This is the belly of a six-legged robot; we need 2,000 a year. Datum: z = 0 at the seam with the deck above, x forward.

- Twelve clip places, every 30°, on flats 57.5 mm from the middle. Tabs 14.4 mm square and 2.5 high, with an 11.6 neck and on the head a button 5.6 across and 0.5 high, enter from below, centred at z = -7.3; the deck stops them at z = 0.
- A stumbling leg pushes up with 16 N, 114 mm outside its flat. Lifted, it hangs with 1.7 N, and a shooter on the rear flat with 2.6 N; both must stay on.
- Deck bosses, 6.1 mm across at their tips, end at z = -4.5, 43 mm out at front, rear and sides. They take 2.9 x 13 tapping screws from below.
- The controller's well reaches down to z = -7.2. Under it go a 35 x 70 x 15 mm battery and 3 mm of foam.
- Cut-outs: rocker switch 13 x 19.3, fuse holder 9.2 x 19.2. The rocker stands 5.1 mm proud, and the floor mustn't press it.
- Charge socket under the deck's keeper at (-32, -12, -20); power socket standing at (19.5, 0, -2.3); battery's plug lying along y at (34.5, 2, -13).

The stack sets the depth: 7.2 mm to the well, 15 of battery, 3 of foam and a 2.8 floor make 28 mm. I mould it in ABS, which is stiff yet springy enough for latches.

The slots are open below, so a standing leg pushes its tab against the deck. For lifting, each slot's floor is a hanging leaf, 1.8 mm thick, with two barbs that reach 0.75 mm under the tab. Twelve slides would make a costly mould. Instead the slot flanks are drafted both ways from the tab's middle, and the mould parts there. Ribs 2.2 mm thick run from an inner ring to both sides of each slot and back its lips against the leg's tilting load.

The battery has 1 mm of play a side between ribs. Switch and fuse lie in a 3 mm recess with a 2.5 mm guard round it, so the rocker ends 0.4 mm short of the floor. Two posts carry the power socket, and a ledge holds the charge socket's flange against the charger's pull.

The part in FreeCAD (millimetres):

```python
"""Lower shell. Ring with twelve slots, open below, and the bay for battery, switch, fuse and charging socket."""

import math
import FreeCAD as App
import Part
from FreeCAD import Vector

DRAFT, SHUT_OFF = 0.6, 3  # degrees: on deep faces along a mould's pull; where steel meets steel along it
WALL, SHELL = 2.2, 2.8  # small pieces; body
GAP = 0.2  # between the faces of two clipped pieces; their seats close it
TAB, TAB_NECK, TAB_HIGH, TAB_LAND, TAB_BEVEL = 14.4, 11.6, 2.5, 0.9, 0.25
FLANK_ANGLE = 20  # from the face: so flat that a load doesn't wedge the lips apart
CLIP_PLAY, FLANK_PLAY = 0.1, 0.05  # a side; under the head, where crush ribs on the tab take it up
SEAT, RIM_LAND = 16, 0.5  # a flat square round each tab and slot, half the gap high; on the body's rim only its two edges
TRACK_DEEP = 0.5
SLIT = (TAB - TAB_NECK) / 2 - TAB_BEVEL
LATCH_THICK, LATCH_ROOT_Z = 1.8, -4
BARB, BARB_WIDE, BARB_PITCH, BARB_ANGLE, BARB_LAND, BARB_PLAY = 0.75, 2.2, 8.2, 80, 0.5, 0.1
SLOT_Z = -2.5
RIM, RIM_SLOTS, RIM_CORNER = 57.5, 12, 14  # across the flats from the middle
RING_DEEP, BOWL_DEEP, BOWL_FLOOR_R = 18, 28, 42
BODY_SCREW_R, BODY_JOINT_Z, BODY_HEAD_Z = 43, -4.5, -7.5
BODY_SCREWS = [(BODY_SCREW_R, 0), (0, BODY_SCREW_R), (-BODY_SCREW_R, 0), (0, -BODY_SCREW_R)]
RIB = 2.2
INNER_RING_R = 45
WELL_FLOOR_Z = -4.4
BATTERY, BATTERY_X, BAY_PLAY = (35, 70, 15), -4.5, 1  # play a side, for the pack's scatter
RECESS_X, RECESS, RECESS_DEEP, GUARD_HIGH = 25, (17.4, 58), 3, 2.5  # switch and fuse lie in a recess of the belly, inside a guard
GATE_PAD_AT = (RECESS_X - RECESS[0] / 2 - WALL, 0)  # on the guard
SWITCH_AT, FUSE_AT, CHARGE_AT = (RECESS_X, -17.2), (RECESS_X, 17.2), (-32, -12)
SWITCH_CUT, FUSE_CUT = (13, 19.3), (9.2, 19.2)  # rocker switch 19 x 13; mini fuse holder
CHARGE_BACK = (5.7, 9.8, 1)
CHARGE_NOSE = (4.1, 8.2)
CHARGE_LONG = 7.5
CHARGE_RIB = (0.8, 1)  # its two keying ribs, beside the outer contacts
CHARGE_WELL, CHARGE_LEDGE, CHARGE_PLAY = (11, 13), 1.6, 0.3  # the well has room for the charger's pin header
POWER_BODY = (5.2, 10.2)
POWER_PLUG_HIGH = 10.7
POWER_SEAT, POWER_SEAT_Z, POWER_SEAT_HIGH = (8.2, 13.4), 2.1, 8.5  # above the well's floor
BATTERY_PLUG_AT = (34.5, 2, -13)
BAY_Z, RECESS_Z = SHELL - BOWL_DEEP, RECESS_DEEP - BOWL_DEEP
CHARGE_Z = CHARGE_LONG + 0.3 - BOWL_DEEP
FOOT_LONG = 76.5
POWER_WIRE_D = 3
POWER_AT = (19.5, 0)
HIP_Z = FOOT_LONG - SLOT_Z
SEAM_Z = HIP_Z + TAB / 2 + CLIP_PLAY  # the hips' tabs bear on the deck
Z_AXIS = Vector(0, 0, 1)


def lean(height, angle=DRAFT):
    """How far a drafted wall leans over that height."""
    return height * math.tan(math.radians(angle))


def flank(x):
    """The height of the tab's flank at x from its middle."""
    return TAB_HIGH - TAB_LAND - lean(TAB / 2 - x, FLANK_ANGLE)


def dovetail(play=0.0, lift=0.0, sink=0.0, root=0.6):
    """The clip's section: a neck that flares to a bevelled head. A slot has play at its sides and floor and lift under the head, and its floor may be sunk."""
    neck, head, top = TAB_NECK / 2 + play, TAB / 2 + play, TAB_HIGH + play + sink
    half = [(neck, -root), (neck, flank(neck) - lift), (head, flank(head) - lift), (head, top - TAB_BEVEL), (head - TAB_BEVEL, top)]
    return [*half, *[(-x, z) for x, z in half[::-1]]]


def polygon_face(points):
    return Part.Face(Part.makePolygon([*points, points[0]]))


def rail(stations, root=0.6):
    """A dovetail along y through (y, play, lift, sink) stations, its head toward +z."""
    sections = [[Vector(x, y, z) for x, z in dovetail(*section, root=root)] for y, *section in stations]
    faces = [polygon_face(sections[0]), polygon_face(sections[-1])]
    for near, far in zip(sections, sections[1:]):
        faces += [polygon_face([near[i - 1], near[i], far[i], far[i - 1]]) for i in range(len(near))]
    return Part.makeSolid(Part.makeShell(faces))


def seat(x=(-SEAT / 2, SEAT / 2), y=(-SEAT / 2, SEAT / 2)):
    """What a clip's face at z = 0 bears on."""
    return Part.makeBox(x[1] - x[0], y[1] - y[0], 0.4 + GAP / 2, Vector(x[0], y[0], -0.4))


def slot_through(stations):
    """What the female clip takes out of a face at z = 0 that looks toward +z. It runs along y through (y, floor sunk, walls drafted) stations."""
    cut = rail([(y, CLIP_PLAY + draft, FLANK_PLAY + draft, sink) for y, sink, draft in stations], root=2)
    return cut.transformed(App.Placement(Vector(0, 0, GAP), App.Rotation(Vector(0, 1, 0), 180)).toMatrix())


FLOOR_DEEP = TAB_HIGH + CLIP_PLAY - GAP
SUNK_FLOOR = FLOOR_DEEP + TRACK_DEEP


def rounded(centres, radius, z):
    """An outline at height z with an arc round each centre, counterclockwise from +x."""
    turn = 360 / len(centres)
    arcs = [Part.makeCircle(radius, Vector(x, y, z), Z_AXIS, k * turn, (k + 1) * turn) for k, (x, y) in enumerate(centres)]
    lines = [Part.makeLine(arcs[k - 1].Vertexes[-1].Point, arcs[k].Vertexes[0].Point) for k in range(len(arcs))]
    return Part.Wire([edge for pair in zip(lines, arcs) for edge in pair])


def rectangle(at, size, z, radius=0):
    """A rectangle round a point, with sharp or rounded corners."""
    x, y = size[0] / 2 - radius, size[1] / 2 - radius
    corners = [(at[0] + x, at[1] + y), (at[0] - x, at[1] + y), (at[0] - x, at[1] - y), (at[0] + x, at[1] - y)]
    if radius:
        return rounded(corners, radius, z)
    return Part.makePolygon([Vector(*corner, z) for corner in [*corners, corners[0]]])


def drafted(at, size, z, high, radius=0, angle=DRAFT):
    """A block from a rectangle at height z, up or down, that narrows toward its far end; with a negative angle it widens."""
    inset = lean(abs(high), angle)
    far = rectangle(at, [side - 2 * inset for side in size], z + high, radius - inset if radius else 0)
    return Part.makeLoft([rectangle(at, size, z, radius), far], True, True)


def block(at, size, z):
    """A straight box that stands on height z, centred on a point."""
    return Part.makeBox(*size, Vector(at[0] - size[0] / 2, at[1] - size[1] / 2, z))


def twelve_sides(flats, z, corner=RIM_CORNER):
    """The body's outline, with a flat to the front."""
    half = math.pi / RIM_SLOTS
    r = (flats - corner) / math.cos(half)
    return rounded([(r * math.cos((2 * k + 1) * half), r * math.sin((2 * k + 1) * half)) for k in range(RIM_SLOTS)], corner, z)


def layers(rows):
    """A twelve-sided solid through (across the flats from the middle, height) rows; a row may have its own corner radius."""
    return Part.makeLoft([twelve_sides(*row) for row in rows], True, True)


def all_round(shape, count=RIM_SLOTS):
    """Copies of a shape round the body's axis."""
    return [shape.rotated(Vector(0, 0, 0), Z_AXIS, k * 360 / count) for k in range(count)]


RING_PARTING = HIP_Z - SEAM_Z
RIM_CLIP = App.Placement(Vector(RIM, 0, RING_PARTING), App.Rotation(Vector(1, 1, 1), 120))  # the front one: x to the side, y up, z outward
LATCH_BACK, BARB_CREST = RIM - SUNK_FLOOR - LATCH_THICK, RIM + GAP - TAB_HIGH + BARB
BARB_Z = RING_PARTING - TAB / 2 - BARB_PLAY - lean(BARB - TAB_BEVEL, 90 - BARB_ANGLE)
SLOT_BACK = LATCH_BACK - 0.3


def shell_room():
    """The inside of the lower shell: the wall steps in behind each slot."""
    flats, high = RIM - SHELL - 0.1, RING_DEEP - 1.6
    ring = layers([(flats, 0), (flats - lean(high), -high, RIM_CORNER - lean(high))])
    step = drafted((SLOT_BACK + 4, 0), (8, TAB + 2 * WALL + 1.4), 0, -high, 1.5, -DRAFT)
    bowl = layers([(SLOT_BACK - 0.8, -high), (BOWL_FLOOR_R - 0.2, BAY_Z)])
    return ring.cut(all_round(step)).fuse(bowl).removeSplitter()


def screw_wells():
    """The wells through which the body's screws go in."""
    high = BOWL_DEEP + BODY_HEAD_Z
    return [Part.makeCone(3.4, 3.4 - lean(high), high, Vector(x, y, -BOWL_DEEP)) for x, y in BODY_SCREWS]


def inner_ring(root, high):
    outside = Part.makeCone(INNER_RING_R + SHELL, INNER_RING_R + SHELL - lean(high, 1), high, root)
    return outside.cut(Part.makeCone(INNER_RING_R, INNER_RING_R + lean(high, 1), high, root))


def screw_tower(floor, high):
    """The front tower: round toward the middle, straight into the inner ring, and its round tip shows outside the ring."""
    radius, outlines = 5.2, []
    for z, inset in ((floor, 0), (floor + high, lean(high))):
        r, x = radius - inset, INNER_RING_R + 1 - inset
        arc = Part.makeCircle(r, Vector(BODY_SCREW_R, 0, z), Z_AXIS, 90, 270)
        sides = Part.makePolygon([Vector(BODY_SCREW_R, -r, z), Vector(x, -r, z), Vector(x, r, z), Vector(BODY_SCREW_R, r, z)])
        outlines.append(Part.Wire([arc, *sides.Edges]))
    centre = Vector(BODY_SCREW_R, 0, floor)
    tip = Part.makeCone(radius, radius - lean(high), high, centre, Z_AXIS, 90).rotated(centre, Z_AXIS, -45)
    return Part.makeLoft(outlines, True, True).fuse(tip)


def shell_ribs():
    """An inner ring through the screws' towers, and ribs from it that back the slots' lips."""
    floor, high = BAY_Z - 0.5, BODY_JOINT_Z + 1 - BAY_Z + 0.5
    root = Vector(0, 0, floor)
    pieces = []
    for y in (-(TAB + RIB + 2.4) / 2, (TAB + RIB + 2.4) / 2):
        pieces += all_round(drafted(((INNER_RING_R + RIM) / 2, y), (RIM - INNER_RING_R, RIB), floor, high))
    pieces += all_round(screw_tower(floor, high), len(BODY_SCREWS))
    # the groove between ring and bowl has a flat floor, so that the core has no knife edge
    groove_high = -RING_DEEP - 1.2 - floor
    pieces.append(Part.makeCylinder(RIM, groove_high, root).cut(Part.makeCylinder(INNER_RING_R + 1, groove_high, root)))
    return inner_ring(root, high).fuse(pieces).removeSplitter()


def rim_slot():
    """The front slot. Its flanks are drafted both ways from the tab's middle, its sunk floor both ways from the barbs."""
    barb = BARB_Z - RING_PARTING
    slot = slot_through([(y, TRACK_DEEP + lean(abs(y - barb) - abs(y)), lean(abs(y))) for y in (TAB / 2 - RING_DEEP - 0.5, barb, 0, TAB / 2 + 1)])
    return slot.transformed(RIM_CLIP.toMatrix())


def latch_relief():
    """The room round the front slot's leaf, open through the bowl."""
    return drafted((LATCH_BACK + (LATCH_THICK - SLIT) / 2, 0), (LATCH_THICK + SLIT, TAB + 2 * CLIP_PLAY),
                   LATCH_ROOT_Z, -RING_DEEP - 3, angle=-SHUT_OFF)


def latch_half_width(z):
    return TAB / 2 + CLIP_PLAY - SLIT - lean(LATCH_ROOT_Z - z, SHUT_OFF)


def latch():
    """The front slot's leaf, with a barb on each side of the button's way."""
    floor, thick = RIM - SUNK_FLOOR, LATCH_THICK + 0.3
    leaf = Part.makeLoft([rectangle((LATCH_BACK + lean(LATCH_ROOT_Z - z) + thick / 2, 0), (thick, 2 * latch_half_width(z)), z)
                          for z in (LATCH_ROOT_Z, -RING_DEEP)], True, True)
    leaf = leaf.cut(rim_slot())
    barbs = []
    for y in (-BARB_PITCH / 2, BARB_PITCH / 2):
        profile = [(floor - 0.3, BARB_Z + lean(BARB_CREST - floor + 0.3, 90 - BARB_ANGLE)), (floor - 0.3, 0.2 - RING_DEEP), (floor, 0.2 - RING_DEEP),
                   (BARB_CREST, BARB_Z - BARB_LAND), (BARB_CREST, BARB_Z)]
        barbs.append(polygon_face([Vector(x, y - BARB_WIDE / 2, z) for x, z in profile]).extrude(Vector(0, BARB_WIDE, 0)))
    return leaf.fuse(barbs).removeSplitter()


def belly_openings():
    """The recess for switch and fuse, and the well for the charging socket."""
    return [drafted((RECESS_X, 0), RECESS, RECESS_Z, -RECESS_DEEP - GUARD_HIGH, 2, -1),
            drafted(CHARGE_AT, CHARGE_WELL, CHARGE_Z - CHARGE_BACK[2] - CHARGE_LEDGE, -CHARGE_LONG, 1.5, -1)]


def bay_fittings():
    """All that stands on the floor of the bay: the whole harness lies in the lower shell, so the deck lifts off freely."""
    recess_back, seat_top = RECESS_Z + SHELL, WELL_FLOOR_Z + POWER_SEAT_HIGH
    # two posts hold the power socket up through the deck, and its wires leave between them
    high = seat_top - recess_back
    posts = drafted(POWER_AT, [side + 2 * lean(high) for side in POWER_SEAT], recess_back, high, 0.8)
    posts = posts.cut(drafted(POWER_AT, (POWER_WIRE_D + 0.1, 2 * POWER_SEAT[1]), recess_back, BOWL_DEEP, angle=-DRAFT))
    posts = posts.cut(drafted(POWER_AT, (POWER_BODY[0] + GAP, POWER_BODY[1] + GAP), WELL_FLOOR_Z + POWER_SEAT_Z, POWER_SEAT_HIGH, angle=-DRAFT))
    # cradle of the battery's plug
    x, y, z = BATTERY_PLUG_AT
    cradle = drafted((x, y - POWER_PLUG_HIGH / 3), (POWER_BODY[0] + 2 * WALL, SHELL), BAY_Z, z - BAY_Z)
    cradle = cradle.cut(drafted((x, y), (POWER_BODY[0] + GAP, 2 * POWER_PLUG_HIGH), z - POWER_BODY[1] / 2, POWER_BODY[1], angle=-DRAFT))
    # ribs hem the battery in, and leave free the corners where its leads come out
    beside, beyond = (BATTERY[0] + RIB) / 2 + BAY_PLAY, (BATTERY[1] + RIB) / 2 + BAY_PLAY
    ribs = [((BATTERY_X - beside, 0), (RIB, 56))]
    ribs += [((BATTERY_X + beside, side * 18), (RIB, 14)) for side in (-1, 1)]
    ribs += [((BATTERY_X - 6, side * beyond), (9, RIB)) for side in (-1, 1)]
    pieces = [cradle, *[drafted(at, size, BAY_Z, BATTERY[2] - 1, 0.5) for at, size in ribs]]
    for at, (wide, long), top in (((RECESS_X, 0), RECESS, RECESS_Z + SHELL), (CHARGE_AT, CHARGE_WELL, CHARGE_Z)):  # backs of the belly's recesses
        pieces.append(drafted(at, (wide + 2 * WALL, long + 2 * WALL), BAY_Z, top - BAY_Z, 4, 1))
    fittings = posts.fuse(pieces).removeSplitter()
    # the charging socket drops in from inside, and the ledge under its flange takes the charger's pull
    flange = block(CHARGE_AT, (CHARGE_BACK[0] + CHARGE_PLAY, CHARGE_BACK[1] + CHARGE_PLAY, CHARGE_BACK[2]), CHARGE_Z - CHARGE_BACK[2])
    # the ledge is open on the side of the keying ribs
    deep = CHARGE_BACK[2] + CHARGE_LEDGE
    nose = block((CHARGE_AT[0] - CHARGE_RIB[0] / 2, CHARGE_AT[1]),
                 (CHARGE_NOSE[0] + CHARGE_RIB[0] + CHARGE_PLAY, CHARGE_NOSE[1] + CHARGE_PLAY, deep), CHARGE_Z - deep)
    return fittings.cut(flange).cut(nose)


shell = layers([(BOWL_FLOOR_R, -BOWL_DEEP), (RIM - TAB_HIGH - 1, -RING_DEEP)])
ring = layers([(RIM - lean(RING_DEEP + RING_PARTING), -RING_DEEP), (RIM, RING_PARTING), (RIM - lean(-RING_PARTING), 0)])
guard = drafted((RECESS_X, 0), [side + 2 * WALL - 0.4 for side in RECESS], RECESS_Z + 1, -RECESS_DEEP - GUARD_HIGH - 1, 4, 1)
gate_pad = Part.makeCone(WALL - 0.4, WALL - 0.2, GUARD_HIGH, Vector(*GATE_PAD_AT, -BOWL_DEEP - GUARD_HIGH))
shell = shell.fuse(ring).fuse(guard).fuse(gate_pad).removeSplitter()
shell = shell.cut(shell_room())
ribs = shell_ribs().common(layers([(BOWL_FLOOR_R, 1 - BOWL_DEEP), (RIM - TAB_HIGH - 1, 1 - RING_DEEP), (RIM - 1.5, 2 - RING_DEEP), (RIM - 1.5, 0)]))
shell = shell.fuse(ribs).removeSplitter()
shell = shell.fuse(bay_fittings()).removeSplitter()
shell = shell.cut([*screw_wells(), *belly_openings()])
for x, y in BODY_SCREWS:
    shell = shell.cut(Part.makeCylinder(1.65, 5, Vector(x, y, BODY_JOINT_Z - 4)))
    shell = shell.cut(Part.makeCylinder(3.15, 2, Vector(x, y, BODY_JOINT_Z)))
shell = shell.cut([block(at, (*cut, SHELL), RECESS_Z) for at, cut in ((SWITCH_AT, SWITCH_CUT), (FUSE_AT, FUSE_CUT))])
lands = [seat((x, x + RIM_LAND), (-SEAT / 2, SEAM_Z - HIP_Z)) for x in (-SEAT / 2, SEAT / 2 - RIM_LAND)]
shell = shell.fuse([copy for land in lands for copy in all_round(land.transformed(RIM_CLIP.toMatrix()))]).removeSplitter()
shell = shell.cut(all_round(rim_slot()))
shell = shell.cut(all_round(latch_relief()))
shell = shell.fuse(all_round(latch())).removeSplitter()

result = shell
Part.show(result)
```
